A touch screen sits in the robot's chest, and this piece holds it there. Depths are measured inward from the chest's leather face, which is flat here.

The chest is 6 thick: leather, foam and a 2 mm ABS shell. Its window is 109 x 167. The screen is 108 x 166 and 8 thick, and its glass must lie flush with the leather. A driver board, 60 x 80, stands behind the screen's middle to a depth of 22. Its three sockets face down, at a depth of 17, spread over 48 mm. The plugs are 45 long and must go in straight.

Guests press the glass with up to 50 N. No fastener may show from the front, and the screen should be replaceable. 12 a year, indoors.

The screen is 2 thicker than the chest, so it needs a pocket behind the shell, 2 deep plus the thickness of the tape under the screen. The tape is 0.2 thick, so the pocket is 2.2 deep and the glass lies flush; a pocket 2 deep would leave it 0.2 proud. The pocket is 108.6 x 166.6. Its floor is 2.5 thick with a 92 x 150 opening, which leaves a ledge 8 wide for tape and lets the driver board through.

A flange of 132 x 190 is glued to the shell's inner face, out of sight. A press on the glass pulls at this bond: 50 N over some 6,900 mm² is under 0.01 MPa.

A rib round the opening, reaching 14 behind the shell, keeps the thin frame flat. The plugs would run into its lower side, as they cross it 11 behind the shell. So the rib is left open there over a width of 68. Pocket, flange and broken rib come out in one piece when sintered in PA12, without a mould.

CAD program (CadQuery, mm):

```python
"""Screen frame. Holds the screen behind the chest's window; z = 0 is the shell's inner face."""

import cadquery as cq

LEATHER = 1
WALL = 2.5
TORSO_FOAM, SHELL_T = 3, 2
SHELL_OUT = LEATHER + TORSO_FOAM
SHELL_IN = SHELL_OUT + SHELL_T
SCREEN_SIZE = (108, 166)
SCREEN_T, SCREEN_TAPE = 8, 0.2  # the screen lies on tape in its pocket
SCREEN_RIB, SCREEN_NOTCH = 14, 68  # the rib is open below the sockets


def rounded_plate(width, height, radius, z):
    """Plate with rounded corners between z = 0 and the given z."""
    return cq.Workplane("XY").rect(width, height).extrude(z).edges("|Z").fillet(radius)


w, h = SCREEN_SIZE
pocket_z = SHELL_IN - SCREEN_T - SCREEN_TAPE

frame = rounded_plate(w + 24, h + 24, 6, -WALL)
frame = frame.union(rounded_plate(w + 6, h + 6, 5, pocket_z - WALL))
# stiffening rib round the opening
frame = frame.union(rounded_plate(w - 16 + 2 * WALL, h - 16 + 2 * WALL, 4 + WALL, -SCREEN_RIB))
frame = frame.cut(rounded_plate(w + 0.6, h + 0.6, 2.5, pocket_z))
frame = frame.cut(rounded_plate(w - 16, h - 16, 4, -SCREEN_RIB))

# lets the plugs lie straight
notch = (
    cq.Workplane("XY", origin=(0, -h / 2, pocket_z - WALL))
    .rect(SCREEN_NOTCH, 2 * SCREEN_RIB)
    .extrude(-SCREEN_RIB)
)
frame = frame.cut(notch)

result = frame
```
